Three planet wheels in a robot joint roll inside a ring that must stand still against 24 N m. The wheels have 24 teeth of module 0.5, shifted by 0.2, on an 18 mm radius, and the ratio calls for 96 teeth in the ring. Heights start at the partition that the ring rests on and holds down. The wheels reach from 1.85 to 5.85. Around the ring is an aluminium housing with a 52.8 mm seat up to 5.3 and six round slots, 3 mm across, on a 52 mm circle, open from height 3.0 upwards. The next piece of the case begins at 5.9. The case may warm to 100 °C, and the gears run in grease. Plan for 1,000 rings a year.

A ring this thin would warp if quenched after cutting, so it is turned from 42CrMo4 that is already quenched and tempered. The keys are milled, the teeth broached and the pilot ground last.

The pilot is 52.86 mm, 0.06 over its seat. By 100 °C the housing outgrows the steel by 52.8 x 11e-6 x 80 = 0.046 mm, so it stays tight. Six round keys back it up at 24 / (6 x 0.026) = 154 N each. They are 0.01 mm over the slots, and fillets of 0.8 mm join them to the rim.

The teeth start at 1.6 and end at 5.7, which leaves 0.2 mm to the piece above. Below them a plain skirt, 49.6 mm inside, clears the tooth roots, so the broach passes right through, and it presses the partition down. Behind the roots 1.3 mm of rim remains. A groove at the keys' shoulder gives the grinding wheel room.

The part in CadQuery (millimetres):

```python
"""Fixed ring gear, the same way up as in the brief; the partition's upper face, where the brief's heights start, lies at z = 22.2."""

from math import acos, cos, degrees, dist, hypot, pi, radians, sin, tan
import cadquery as cq

BODY_R = 28.5
FIT = 0.01  # edges nearer than this to a place lie there
SHRINK = 0.03  # the pilot's interference, on its radius; the ring goes into the heated housing and stays tight up to 100 C
SEAT = 0.005  # a light press for the keys, on the radius
RELIEF_W, RELIEF_DEPTH = 0.8, 0.15  # for the grinding wheel, at a shoulder
GEAR_SEAT_R = 26.4
KEY_COUNT = 6
KEY_START = 30
KEY_R = 26
KEY_D = 3
KEY_Z = 25.4
TEETH, MODULE, SHIFT, ADDENDUM = 96, 0.5, 0.2, -0.7
PRESSURE_ANGLE, BACKLASH, DEDENDUM = 20, 0.02, 1.25
GEAR_Z, FIXED_TOP_Z, FIXED_SKIRT_R, KEY_ROOT_R, KEY_FILLET = 23.8, 27.9, 24.8, 25.95, 0.8
PARTITION_Z = 21.4
PARTITION_T = 0.8


def polar(r, angle):
    return r * cos(radians(angle)), r * sin(radians(angle))


def chamfered(profile):
    points = []
    for before, corner, after in zip(profile[-1:] + profile[:-1], profile, profile[1:] + profile[:1]):
        if len(corner) == 2:
            points.append(corner)
            continue
        for other in (before, after):
            share = corner[2] / dist(corner[:2], other[:2])
            points.append(tuple(c + (o - c) * share for c, o in zip(corner[:2], other)))
    return points


PITCH_R = MODULE * TEETH / 2
TIP_R = PITCH_R + ADDENDUM * MODULE
ROOT_R = PITCH_R + MODULE * DEDENDUM


def tooth_corners():
    """Each gap of the ring, as tip, middle and root of its two involute flanks; the first stands on +X."""
    base = PITCH_R * cos(radians(PRESSURE_ANGLE))
    involute = lambda r: tan(acos(base / r)) - acos(base / r)
    width = MODULE * (pi / 2 + 2 * SHIFT * tan(radians(PRESSURE_ANGLE))) + BACKLASH
    half = lambda r: degrees(width / 2 / PITCH_R + involute(PITCH_R) - involute(r))
    radii = (TIP_R - 0.05, PITCH_R, ROOT_R)
    return [[polar(r, k * 360 / TEETH + way * half(r)) for way in (-1, 1) for r in radii[::-way]] for k in range(TEETH)]


def toothed():
    corners = tooth_corners()
    outline = cq.Workplane("XY").moveTo(*corners[0][0])
    for tooth, following in zip(corners, corners[1:] + [None]):
        outline = (
            outline.threePointArc(tooth[1], tooth[2])
            .lineTo(*tooth[3])
            .threePointArc(tooth[4], tooth[5])
        )
        if following:
            outline = outline.lineTo(*following[0])
    return outline.close()


def relief(r, shoulder):
    return [(r - RELIEF_DEPTH, shoulder), (r - RELIEF_DEPTH, shoulder - RELIEF_W), (r, shoulder - RELIEF_W)]


KEY_TIP_R, FIXED_PILOT_R, FIXED_Z, RIM_FLOOR_Z = KEY_R + KEY_D / 2 + SEAT, GEAR_SEAT_R + SHRINK, PARTITION_Z + PARTITION_T, KEY_Z - 0.2
FIXED_GEAR = [(KEY_TIP_R + 0.1, FIXED_TOP_Z), (KEY_TIP_R + 0.1, KEY_Z), *relief(FIXED_PILOT_R, KEY_Z), (FIXED_PILOT_R, FIXED_Z, 0.3), (FIXED_SKIRT_R, FIXED_Z, 0.1), (FIXED_SKIRT_R, GEAR_Z),
              (TIP_R, GEAR_Z), (TIP_R, FIXED_TOP_Z, 0.3)]


def at_key_root(edge):
    """Whether an upright edge is a corner between a key and the rim; the rim's own seam is on the X axis."""
    center = edge.Center()
    return abs(hypot(center.x, center.y) - KEY_ROOT_R) < FIT and abs(center.y) > FIT


def keyed_rim(height):
    floor = cq.Workplane("XY", origin=(0, 0, RIM_FLOOR_Z))
    keys = floor.polarArray(KEY_R, KEY_START, 360, KEY_COUNT).circle(KEY_D / 2 + SEAT).extrude(height)
    return floor.circle(KEY_ROOT_R).extrude(height).union(keys).edges("|Z").filter(at_key_root).fillet(KEY_FILLET)


rim_height = FIXED_TOP_Z - RIM_FLOOR_Z
around_rim = (
    cq.Workplane("XY", origin=(0, 0, RIM_FLOOR_Z))
    .circle(BODY_R)
    .extrude(rim_height)
    .cut(keyed_rim(rim_height))
)

result = (
    cq.Workplane("XZ")
    .polyline(chamfered(FIXED_GEAR))
    .close()
    .revolve(360, (0, 0, 0), (0, 1, 0))
    .cut(around_rim)
    .cut(toothed().extrude(FIXED_TOP_Z))
)
```
